Fitters place a drive belt and check its tension through a window in the side of a spray robot's elbow, and the window must be shut again against solvent and overspray. Centred on the window, which is 54 × 70 mm with 10 mm corners, the housing has a flat pad of 76 × 92 mm with M4 threads 9 mm deep at the corners of a 64 × 80 mm rectangle, and a 1 mm rubber gasket lies on it. Air inside is at most 5 kPa above the booth's; 300 robots a year have one window each.

Over the window the air pushes with 5000 × 0.054 × 0.07 = 19 N, so a flat sheet is enough and nothing needs to be formed or cast. I use 5052 aluminium, 2 mm thick, laser cut and painted to match the housing. It doesn't rust where a hexagon key scratches the paint.

The sheet covers the whole pad, 76 × 92 mm, with 6 mm corners, so the gasket is backed to its edge. Four 4.5 mm holes take M4 × 10 screws, which pass 2.8 mm of sheet and squeezed gasket and leave 7.2 mm in the 9 mm threads.

What decides the thickness is bowing between screws up to 80 mm apart, as the rubber pushes back. Whether 2 mm keeps the middle of the long sides tight is to be checked with a leak test.

CAD program (OpenSCAD, mm):

```openscad
// Belt cover.

$fn = 96;

clearance = 4.5;  // M4
pad = [76, 92];
pad_corner = 6;
holes = [64, 80];
cover = 2;
eps = 0.01;

module corners(size) {
    for (x = [-1, 1], y = [-1, 1])
        translate([x * size[0] / 2, y * size[1] / 2]) children();
}

module rounded(size, corner) {
    offset(r = corner)
        square([size[0] - 2 * corner, size[1] - 2 * corner], center = true);
}

difference() {
    linear_extrude(height = cover) rounded(pad, pad_corner);
    corners(holes)
        translate([0, 0, -eps]) cylinder(d = clearance, h = cover + 2 * eps);
}
```
